This part carries a magnifier lamp's glass lens and keeps stray light out of it. Heights are from the housing's lower edge, upward. The lens is 127 mm in diameter, weighs 445 g and has a 3.7 mm rim, from 11 to 14.7 mm; both faces bulge 10.2 mm. A foam ring presses it down from a seat at 17.2 mm. Round it, from 67 mm radius outward, lies an LED board whose lower face is at 8 mm; the part must press it up against the housing. Four M3 screws enter the housing at 75 mm radius, on the diagonals. A cover with its inner face at 1 mm is held by four 2.2 mm tapping screws at 69 mm radius, on the axes. The 3 mm supply cord needs a strain grip by the board at the tail. Indoors, slightly warm, 20,000 a year.

An opaque barrel between lens and LEDs does the shading, so the rest can grow out of it in one ABS moulding. The barrel runs from 1 mm below the housing's edge to 16.6 mm, just short of the seat. Inside, a ledge 1.6 mm wide follows the lens's curve and carries it, taking little of the view. The wall clears the rim by 0.25 mm, because ABS shrinks about 0.15 mm more than glass on that radius when 30 degrees colder.

Four ears, 2.5 mm thick, lie under the board; the M3 screws pull them and the board up together. Four bosses reach down to the cover's inner face with 1.7 mm holes for its tapping screws, so the cover comes off while the lens stays put.

For the cord, three 3 mm pins stand in a triangle. The cord winds through two gaps of about 2.3 mm, and a pull on it stops there, short of the solder joints.

CAD program (CadQuery, mm):

```python
"""Lens retainer. An opaque barrel that shades the lens from the LEDs, and centres and carries it with its foam ring. Its ears press the board to the housing."""

import math
import cadquery as cq

LENS_D = 127
LENS_BULGE = 10.2
LENS_Z = 11
LENS_SEAT = 17.2
BOARD_Z = 8
EAR = 2.5
EAR_WIDE = 9
EAR_SCREW_R = 75
LEDGE = 1.6
BARREL_R = 65.4
EAR_SCREWS = [(EAR_SCREW_R * math.cos(math.radians(a)), EAR_SCREW_R * math.sin(math.radians(a))) for a in (45, 135, 225, 315)]
COVER_WALL = 2
COVER_PROUD = 1
COVER_SCREW_R = 69
COVER_SCREWS = [(COVER_SCREW_R, 0), (0, COVER_SCREW_R), (-COVER_SCREW_R, 0), (0, -COVER_SCREW_R)]
GRIP_PINS, GRIP_PIN_D = [(-78.6, -3.2), (-78.2, -9.3), (-74.1, -6)], 3


def belt(workplane, *wheels):
    """A closed line that runs anticlockwise round circles (x, y, radius); a negative radius is an inside corner."""
    runs = []
    for (x0, y0, r0), (x1, y1, r1) in zip(wheels, wheels[1:] + wheels[:1]):
        a = math.atan2(y1 - y0, x1 - x0) - math.acos((r0 - r1) / math.hypot(x1 - x0, y1 - y0))
        c, s = math.cos(a), math.sin(a)
        runs.append(((x0 + c * r0, y0 + s * r0), (x1 + c * r1, y1 + s * r1)))
    line = workplane.moveTo(*runs[0][0]).lineTo(*runs[0][1])
    for start, end in runs[1:]:
        line = line.tangentArcPoint(start, relative=False).lineTo(*end)
    return line.tangentArcPoint(runs[0][0], relative=False).close()


def lens_sag(r):
    """How far a face of the lens stands out beyond its rim at that radius."""
    return LENS_BULGE * (1 - (2 * r / LENS_D) ** 2)


r, floor, top = LENS_D / 2, COVER_WALL - COVER_PROUD, LENS_SEAT - 0.6
board = cq.Workplane("XY", origin=(0, 0, BOARD_Z))

ears = (
    board.polarArray(EAR_SCREW_R - 6, 45, 360, 4)
    .slot2D(12 + EAR_WIDE, EAR_WIDE)
    .extrude(-EAR)
    .cut(board.circle(r + 1).extrude(-EAR))
)
grip = belt(board, (-COVER_SCREW_R, 0, 2), *[(x, y, GRIP_PIN_D / 2 + 0.3) for x, y in GRIP_PINS]).extrude(-EAR)

pin = cq.Solid.makeCone(GRIP_PIN_D / 2 - 0.05, GRIP_PIN_D / 2 + 0.05, BOARD_Z - floor - 0.3, cq.Vector(0, 0, floor + 0.3 - BOARD_Z))
pins = board.pushPoints(GRIP_PINS).eachpoint(lambda place: pin.moved(place), True)

# bosses for the cover's screws
boss = cq.Solid.makeCone(2.4, 2.6, BOARD_Z - floor, cq.Vector(0, 0, floor - BOARD_Z))
bosses = board.pushPoints(COVER_SCREWS).eachpoint(lambda place: boss.moved(place), True)

draft = (BOARD_Z - floor) * math.tan(math.radians(1))
rib = (
    cq.Workplane("XY", origin=(0, 0, floor - BOARD_Z))
    .rect(3.6 - 2 * draft, 1.8 - 2 * draft)
    .workplane(offset=BOARD_Z - floor)
    .rect(3.6, 1.8)
    .loft()
    .val()
)
ribs = board.polarArray(BARREL_R + 0.8, 0, 360, 4).eachpoint(lambda place: rib.moved(place), True)

barrel = (
    cq.Workplane("XZ")
    .polyline([
        (r - 0.3, -COVER_PROUD), (BARREL_R - 0.4, -COVER_PROUD), (BARREL_R, BOARD_Z), (BARREL_R - 0.2, top),
        (r + 0.8, top), (r + 0.35, top - 0.8), (r + 0.25, LENS_Z), (r, LENS_Z),
        (r - LEDGE, LENS_Z - lens_sag(r - LEDGE)),
    ])
    .close()
    .revolve(360, (0, 0, 0), (0, 1, 0))
)

retainer = ears.union(grip).union(pins).union(bosses).union(ribs).union(barrel)
retainer = retainer.pushPoints(EAR_SCREWS).hole(2 * 1.7)
retainer = retainer.pushPoints(COVER_SCREWS).hole(2 * 0.85)

result = retainer
```
